- Drive-end cover of an electric motor: holds the front bearing and, when there are no feet, the whole motor.
- Datum: mounting face x = 0, positive into the motor.
- Driven machine: face 120 mm across, spigot 80 x 3 mm, four M6 threads on a 100 mm circle at 45 degrees.
- Bearing: 47 x 14 mm, x = 14 to 28, 630 N radial. It must locate the shaft both ways.
- Shaft seal: 35 x 7 mm, x = 4.5 to 11.5. Between seal and bearing the shaft carries a ring 27 mm across.
- Housing: joint at x = 26, bore 121 mm; four M6 threads on a 140 mm circle, at top, bottom and sides.
- Coil ends start at x = 29, between 80 and 111 mm diameter. Rotor blades start at x = 37.
- Motor weight: 11.7 kg, 100 mm behind the face.
- The rotor runs with a 0.3 mm air gap. IP55. 20,000 a year.

With 0.3 mm of air gap, the bearing must sit true to the housing. Register and bearing pocket are therefore turned in one chucking, with 0.005 mm of play a side each. Flange and seal seat follow in a second, located from the register. The blank is die-cast A380.

The pocket's hub reaches inward to x = 34, inside the ring of coil ends, which saves length. It is 56 mm across and leaves 4.5 mm of wall round the bearing. The bearing rests on the pocket's floor, and a groove of 49.5 x 1.85 mm behind it takes a circlip, so it is held both ways.

The seal is pressed against a shoulder, through a 20 degree lead-in. The 30 mm throat behind clears the shaft's ring.

Hung by its face, the motor's weight pulls with 11.5 N m, under 100 N on any mounting screw. The M6 threads are 12 mm deep in bosses behind the face, tied by ribs to the hub. The bolt holes in the four ears are cast to size, since the register does the centring.

CAD program (FreeCAD, mm):

```python
"""Flange shield. The brief's x is z here: the mounting face lies at z = 0, and z points into the motor."""

from math import radians, sin, tan

import FreeCAD as App
import Part
from FreeCAD import Vector

FLANGE_R, SPIGOT_R, SPIGOT_H, FLANGE_HOLES_R, FLANGE_TAP = 60, 40, 3, 50, 12
DRAFT, STOCK = 1.5, 0.5
SLOPE = tan(radians(DRAFT))
PITCH = {4: 0.7, 5: 0.8, 6: 1}
PLAY = 0.005  # a side, off the shields' registers: H7/j6
HOUSING_FRONT = 26
SHELL_R = 63
BAND_R = 66
FRONT_BORE_R = 60.5
REGISTER_H = 4
LUG_W = 14.5
LUG_TOP = 76.5
BOLT_R = 70
EAR_T, RIM_T, RECESS_R, RECESS_FLOOR = 12.5, 4, 36, 6
BEARING_R, BEARING_W, HUB_R, WEB_T, SEAL_W = 23.5, 14, 28, 3.5, 7
FRONT_BEARING = 14
FRONT_SEAL = 4.5
FRONT_SEAL_R = 17.5
FRONT_HUB_END = 34
POCKET_R = BEARING_R + 0.005
SEAL_LEAD = 1
SEAL_SHOULDER = 2.5
FRONT_NOSE = FRONT_SEAL - SEAL_LEAD
BORE_GROOVE_R = 24.75
BORE_GROOVE_W = 1.85


def outline(*corners):
    """A polygon; a third number at a corner is its radius."""
    points = [Vector(corner[0], corner[1], 0) for corner in corners]
    bends = []
    for k, corner in enumerate(corners):
        point = points[k]
        radius = corner[2] if len(corner) > 2 else 0
        if not radius:
            bends.append([point])
            continue
        back = (points[k - 1] - point).normalize()
        ahead = (points[(k + 1) % len(points)] - point).normalize()
        half = back.getAngle(ahead) / 2
        reach = radius / tan(half)
        middle = point + (back + ahead).normalize() * (radius / sin(half) - radius)
        bends.append([point + back * reach, middle, point + ahead * reach])
    edges = []
    for k, bend in enumerate(bends):
        edges.append(Part.LineSegment(bends[k - 1][-1], bend[0]).toShape())
        if len(bend) == 3:
            edges.append(Part.Arc(*bend).toShape())
    return Part.Wire(edges)


def revolved(*corners):
    profile = Part.Face(outline(*corners)).rotated(Vector(0, 0, 0), Vector(1, 0, 0), 90)
    return profile.revolve(Vector(0, 0, 0), Vector(0, 0, 1), 360)


def drafted(length, width, root, top, radius=0):
    """A block that stands from z = root to top, where it measures length x width."""
    def section(z, grow):
        x, y = length / 2 + grow, width / 2 + grow
        r = radius + grow if radius else 0
        return outline((-x, -y, r), (x, -y, r), (x, y, r), (-x, y, r)).translated(Vector(0, 0, z))

    return Part.makeLoft([section(root, (top - root) * SLOPE), section(top, 0)], True, True)


def tapped(d, depth):
    """A blind thread, down from z = 0; the drill goes 1.6 pitches further."""
    core, floor = (d - PITCH[d]) / 2, depth + 1.6 * PITCH[d]
    return revolved((0, 0), (d / 2, 0), (d / 2, -depth), (core, -depth), (core, -floor), (0, -floor - 0.6 * core))


def pin(d, depth=13.5):
    """The die's pin that cores a hole for a thread, down from z = 0."""
    r = (d - PITCH[d]) / 2 - 0.05
    return revolved((0, STOCK), (r, STOCK), (r - depth * SLOPE, -depth), (0, -depth))


def at(places, shape):
    return [shape.transformed(place.toMatrix()) for place in places]


def circle_of(count, radius, z=0, start=0):
    return [App.Placement(Vector(0, 0, 0), App.Rotation(Vector(0, 0, 1), start + k * 360 / count))
            * App.Placement(Vector(radius, 0, z), App.Rotation()) for k in range(count)]


FLIP = App.Placement(Vector(0, 0, 0), App.Rotation(Vector(1, 0, 0), 180))
FLANGE_HOLES = [place * FLIP for place in circle_of(4, FLANGE_HOLES_R, start=45)]
FLANGE_REGISTER = [(FRONT_BORE_R - PLAY - 0.5, HOUSING_FRONT + REGISTER_H), (FRONT_BORE_R - PLAY, HOUSING_FRONT + REGISTER_H - 0.5),
                   (FRONT_BORE_R - PLAY, HOUSING_FRONT), (80, HOUSING_FRONT)]
FLANGE_BORE = [(BEARING_R + 0.5, FRONT_HUB_END), (POCKET_R, FRONT_HUB_END - 0.5), (POCKET_R, FRONT_BEARING), (FRONT_SEAL_R, FRONT_BEARING)]
FLANGE_FACE = [(SPIGOT_R - 0.5, -SPIGOT_H), (SPIGOT_R, 0.5 - SPIGOT_H), (SPIGOT_R, 0), (FLANGE_R - 1, 0), (FLANGE_R + 0.5, 1.5)]


def seal_seat(r, mouth, way):
    """A 20 degree lead-in, the bore, and the shoulder that the seal is pressed against."""
    floor = mouth + way * (SEAL_LEAD + SEAL_W)
    return [(r + SEAL_LEAD * tan(radians(20)), mouth), (r, mouth + way * SEAL_LEAD), (r, floor), (r - SEAL_SHOULDER, floor)]


def cored_seat(r, mouth, way, inside):
    """That seat as cast, from the inner end of its throat outward."""
    floor = mouth + way * (SEAL_LEAD + SEAL_W - STOCK)
    return [(r - SEAL_SHOULDER, inside), (r - SEAL_SHOULDER, floor), (r - 0.7, floor), (r - 0.3, mouth)]


FRONT_SEAT = (FRONT_SEAL_R, FRONT_NOSE, 1)


def bored(contour):
    return revolved((0, contour[0][1]), *contour, (0, contour[-1][1]))


def skimmed(contour, toward):
    """The stock outside a turned contour, on the side where the tool comes from."""
    (r, z), last = contour[0], contour[-1][1]
    return revolved((r - 10, z + 2 * toward), (r - 10, z), *contour, (90, last), (90, z + 2 * toward))


def ear_hole():
    """Cast to size for an M6 bolt, down from the joint face."""
    return revolved((0, STOCK), (3.8, STOCK), (3.4, -EAR_T), (0, -EAR_T))


def flange_shield_casting():
    joint, register = HOUSING_FRONT + STOCK, FRONT_BORE_R + STOCK
    body = revolved(*cored_seat(*FRONT_SEAT, FRONT_BEARING - STOCK), (FRONT_SEAL_R + 3.5, FRONT_NOSE), (FRONT_SEAL_R + 5, RECESS_FLOOR), (RECESS_R - 2.3, RECESS_FLOOR, 1),
                    (RECESS_R - 2, 2.5), (RECESS_R - 0.3, 2.5), (RECESS_R, -SPIGOT_H - STOCK), (SPIGOT_R + 0.4, -SPIGOT_H - STOCK), (SPIGOT_R + 0.6, -STOCK),
                    (FLANGE_R - 0.1, -STOCK), (FLANGE_R, RIM_T, 2), (SHELL_R - 0.3, RIM_T + 4, 5), (SHELL_R, HOUSING_FRONT - RIM_T, 0.8),
                    (BAND_R - 0.1, HOUSING_FRONT - RIM_T, 0.8), (BAND_R, joint), (register, joint), (register - 0.1, joint + REGISTER_H),
                    (register - 3, joint + REGISTER_H), (register - 3.5, RIM_T + 6, 5), (register - 5, RIM_T, 1.5), (SPIGOT_R, RIM_T, 1.5),
                    (RECESS_R + 1.5, RECESS_FLOOR + WEB_T, 2), (HUB_R + 0.5, RECESS_FLOOR + WEB_T, 1.5), (HUB_R, FRONT_HUB_END, 1),
                    (BEARING_R - 0.3, FRONT_HUB_END), (BEARING_R - 0.7, FRONT_BEARING + STOCK), (FRONT_SEAL_R + 2, FRONT_BEARING + STOCK), (FRONT_SEAL_R + 1, FRONT_BEARING - STOCK))
    lugs = at([place * FLIP for place in circle_of(4, LUG_TOP - 8, joint)], drafted(15.3, LUG_W - 0.7, 0, EAR_T + STOCK, 2))
    bosses = circle_of(4, FLANGE_HOLES_R, FLANGE_TAP + 5, 45)  # bosses behind the flange's threads, tied to the wall
    boss = Part.makeCone(6.3, 5.9, FLANGE_TAP + 2, Vector(0, 0, -FLANGE_TAP - 2))
    tie = drafted(6, 4, -FLANGE_TAP - 2, 0).translated(Vector(6, 0, 0))
    ribs = circle_of(4, RECESS_R + 1, start=45)  # ribs from them to the hub
    rib = drafted(21, 2.5, RECESS_FLOOR + 1, FLANGE_TAP + 4)
    rib_foot = drafted(10, 2.5, RIM_T - 1, FLANGE_TAP + 4).translated(Vector(5.5, 0, 0))
    body = body.multiFuse([*lugs, *at(bosses, boss), *at(bosses, tie), *at(ribs, rib), *at(ribs, rib_foot)]).removeSplitter()
    return body.cut([*at(FLANGE_HOLES, pin(6)), *at(circle_of(4, BOLT_R, HOUSING_FRONT), ear_hole())])


shield = flange_shield_casting()
shield = shield.cut([bored(FLANGE_BORE), bored(seal_seat(*FRONT_SEAT)), skimmed(FLANGE_REGISTER, 1), skimmed(FLANGE_FACE, -1)])
shield = shield.cut(Part.makeCylinder(BORE_GROOVE_R, BORE_GROOVE_W, Vector(0, 0, FRONT_BEARING + BEARING_W)))
shield = shield.cut(at(FLANGE_HOLES, tapped(6, FLANGE_TAP)))

result = shield.removeSplitter()
Part.show(result)
```
